We need the thumb piece for a dispenser's dosing slide. The thumb presses it down 10 mm with up to 20 N, thousands of times, and it must come off for service without tools.

Measure heights from the handle's foot and depths forward from the tip's axis. Two legs stick out of the handle at x ±6.6. Each is 2.2 mm thick at its end, at depth 25.5, and thickens by 0.6° per side toward the handle. They stand from 128 to 134.1 mm high and taper at the tip. They can flex inward by a few tenths. Each has a groove on its outer face, 3 mm long and 0.25 mm deep, at depth 22.5. The handle's face is at depth 16.5 and slightly crowned. A second knob below can rise to 107.7 mm, and a window above 160 mm must stay visible.

It is wiped with water and 70% ethanol. Volume is 20,000 a year.

The thumb's load should go through the two legs, not through the snap, so the legs sit in close pockets. With the thumb 8 mm in front of the legs' middle, the pressure at their ends is about 20/(2 × 2.2 × 8.5) × (1 + 6 × 8/8.5) = 3.6 MPa, which PC-ABS bears. The snap mainly resists a pull forward, and 0.25 mm beads are enough. Beads that shallow also strip from the mould's core without slides.

The legs' pockets are widened toward the middle, so that the legs can flex inward while the beads pass. The wall that remains outside them is up to 2.2 mm thick, and thins to about 0.8 mm at their lower corners next to the handle.

I mould it in PC-ABS. It is about 20 mm wide and reaches to a depth of 39 mm, which gives the thumb a broad shelf. A tapered pocket between the legs cores out the thick middle and lessens sink marks. About 5 mm stays solid in the front end and in both flanks ahead of the legs, so shallow sinks may still show there. The back follows the handle's crown with a 0.4 mm gap, so the knob never rubs. Its underside, at about 126 mm, stays well above the other knob even when pressed.

CAD program (CadQuery, mm):

```python
"""Dosing knob."""

from math import cos, radians, sin, tan
import cadquery as cq

DRAFT = 0.6
FACE = -16.5
SEAM = -9
FACE_FULL = 2.5
LEAN = 1.5
CASE = [(-2, 18.2, 14.6, 3.3), (10, 18, 14.5, 3.3), (22, 17.6, 14.2, 3.3), (34, 16.9, 13.9, 3.3), (46, 16.1, 13.7, 3.3), (58, 15.6, 13.6, 3.3),
        (70, 15.3, 13.6, 3.3), (82, 15.1, 13.5, 3.3), (92, 15, 12.9, 3.3), (101, 15, 10.8, 3.3), (109, 15, 8, 3.3), (117, 15, 6.8, 3.3),
        (125, 15, 7.4, 3.6), (134, 15, 7.2, 4.2), (144, 15, 6.3, 4.8), (158, 15, 6, 5), (172, 15, 6, 5), (188, 15, 6, 5)]
TWIN_X = 6.6
TWIN_SLOT = (116.5, 134.1)
DOSING_KNOB = [(-14, 10.1, 125.6, 141.4), (-17.5, 10, 125.7, 141.1), (-19.5, 9.9, 125.8, 139.8), (-22, 9.7, 126, 137.8), (-26, 9.2, 126.5, 136.3),
               (-30.5, 8.2, 127.5, 135.7), (-34.8, 6.4, 129.1, 135.4), (-37.6, 4.1, 130.7, 134.9), (-38.7, 2.2, 131.8, 134.2), (-39, 0.8, 132.6, 133.5)]
KNOB_GAP = 0.4
DISH_R = 45
DOSING_DISH = (-27, 127.3, 169)
BEAD, BEAD_L, BEAD_Y, KNOB_PLAY = 0.25, 3, -22.5, 0.02  # the knobs snap on by as deep a bead as their moulds strip, and pull off for service
DOSE_TRAVEL = 10
LEG_T = 2.2
LEG_LOW = 128
LEG_END = -25.5

SLOPE = tan(radians(DRAFT))


def oval(turn, full):
    """A point of a unit superellipse: 2 is a circle, 5 nearly a square."""
    c, s = cos(radians(turn)), sin(radians(turn))
    r = (abs(c) ** full + abs(s) ** full) ** (-1 / full)
    return r * c, r * s


def loop(points):
    edge = cq.Edge.makeSpline([cq.Vector(*p) for p in points], periodic=True, parameters=list(range(len(points) + 1)))
    return cq.Wire.assembleEdges([edge])


def sculpt(rows, below, above):
    """A smooth body along y through oval rows, with the fullness of its lower and upper halves."""
    unit = [oval(turn, above if 0 < turn < 180 else below) for turn in range(-90, 270, 15)]
    return cq.Solid.makeLoft([loop([(half * u, y, (low + high + (high - low) * v) / 2) for u, v in unit]) for y, half, low, high in rows])


def case(inset=0.0):
    """The handle's outer body, or what lies that far inside it."""
    sections = []
    for z, half, back, full in CASE:
        halves = []
        for depth, n in ((FACE + inset - SEAM, FACE_FULL), (back - inset - SEAM, full)):
            lean = abs(depth) * tan(radians(LEAN))
            points = [cq.Vector(u * (half - inset - lean * v), SEAM + depth * v, z) for u, v in (oval(turn, n) for turn in range(0, 181, 10))]
            halves.append(cq.Edge.makeSpline(points, parameters=list(range(len(points)))))
        sections.append(cq.Wire.assembleEdges(halves))
    return cq.Solid.makeLoft(sections)


def bead_groove(x, z):
    """The groove, in a face at x, that a knob's bead snaps into."""
    section = [(-BEAD, -0.2), (-BEAD, 0.2), (BEAD, 1.2), (BEAD, -0.7)]
    return cq.Workplane("XY", origin=(x, BEAD_Y, z - BEAD_L / 2)).polyline(section).close().extrude(BEAD_L)


def dosing_leg(grow=0.0):
    """It passes through one of the twin slots, whose ends stop the stroke both ways, and carries the knob."""
    low, top, foot, half = LEG_LOW - grow, TWIN_SLOT[1] + grow, TWIN_SLOT[0] + DOSE_TRAVEL, LEG_T / 2 + grow
    side = [(-13, foot - 0.01), (-15.8, foot + 0.02), (-15.8, low), (-18, low + 0.03), (LEG_END, low + 0.9), (LEG_END, top - 1.7), (-18, top - 0.06), (-13, top)]
    root = half + (-13 - LEG_END) * SLOPE
    plan = [(TWIN_X - half, LEG_END), (TWIN_X + half, LEG_END), (TWIN_X + root, -13), (TWIN_X - root, -13)]
    bar = cq.Workplane("XY", origin=(0, 0, 120)).polyline(plan).close().extrude(20)
    return (
        cq.Workplane("YZ").polyline(side).close().extrude(15, both=True)
        .intersect(bar)
        .cut(bead_groove(TWIN_X + half + 0.03, (low + top) / 2))
    )


def dish(y, z, lean):
    """The shallow hollow in the knob's underside, deepest at that point."""
    centre = (0, y - DISH_R * sin(radians(lean)), z + DISH_R * cos(radians(lean)))
    return cq.Workplane("XZ", origin=centre).sphere(DISH_R)


leg = dosing_leg(KNOB_PLAY)
legs = leg.union(leg.translate((-1.85, 0, 0)))  # the legs have room to spring inward

coring = (
    cq.Workplane("XZ", origin=(0, -14, 132.3)).rect(8.6, 9)
    .workplane(offset=19.5).center(0, -0.2).rect(7, 2)
    .loft()
)

knob = (
    cq.Workplane(obj=sculpt(DOSING_KNOB, 3.2, 2.1))
    .cut(cq.Workplane(obj=case(-KNOB_GAP)))
    .cut(dish(*DOSING_DISH))
    .cut(legs)
    .cut(legs.mirror("YZ"))
    .cut(coring)
)

result = knob
```
